- Closes the top of a frame post and gives the screw that holds a patrol robot's upper body something to bite on.
- Post: square steel tube, 30 × 30 × 1.5 mm, corner radius 3 mm, open at the top, with a 4 mm vent hole halfway up its inner side, part of a welded frame.
- A 30 mm beam rests on top. An M6 screw comes down through it on the post's axis and reaches 6.5 mm below the beam's underside.
- The four posts stand 419 mm apart across the robot and 170 mm along it, the front pair 200 mm behind the drive axle. The screws pass through 7 mm holes in the cover, then through sleeves of 6.4 mm bore, which have 0.5 mm of play each way in the beams. Positions are taken from the bores of the drive axle's plates.
- Load: 185 N upward per screw, if the 75 kg robot is lifted by its upper body.
- Outdoors, under a cover; the frame is powder coated.
- 400 a year.

The screw reaches only 6.5 mm below the beam, so the thread has to start right at the top of the post. A plate as thin as the tube's 1.5 mm wall would hold only one and a half pitches of M6. I therefore close the post with a 6 mm plate of S235, which gives one full screw diameter of thread. At 185 N the screw sees about 9 MPa.

The plate is laser cut to the post's own outline, 30 × 30 mm with 3 mm corners, so it lies flush and can be welded all round. The post's vent lets the hot air out as the seam closes.

Position is the harder demand. The sleeves can shift in their beams, but the cover's 7 mm holes leave an M6 screw only 0.5 mm each way, and welding moves a frame by more than that. So the M6 hole is drilled and tapped after welding, all four in one jig that sits on the axle plates' bores. It goes right through, so chips fall into the post. The thread is plugged while the frame is coated.

CAD program (FreeCAD, mm):

```python
"""Post cap. Welded on a post. The thread for its deck screw is cut after welding, in a jig that sits on the drive plates' bores."""

import FreeCAD as App
import Part
from FreeCAD import Vector

TUBE = 30
TUBE_R = 3
POST_CAP_T = 6

cap = Part.makeBox(TUBE, TUBE, POST_CAP_T, Vector(-TUBE / 2, -TUBE / 2, 0))
corners = [e for e in cap.Edges if abs(e.CenterOfMass.z - POST_CAP_T / 2) < 1e-6]
cap = cap.makeFillet(TUBE_R, corners)
cap = cap.cut(Part.makeCylinder(6 / 2, POST_CAP_T))

result = cap
Part.show(result)
```
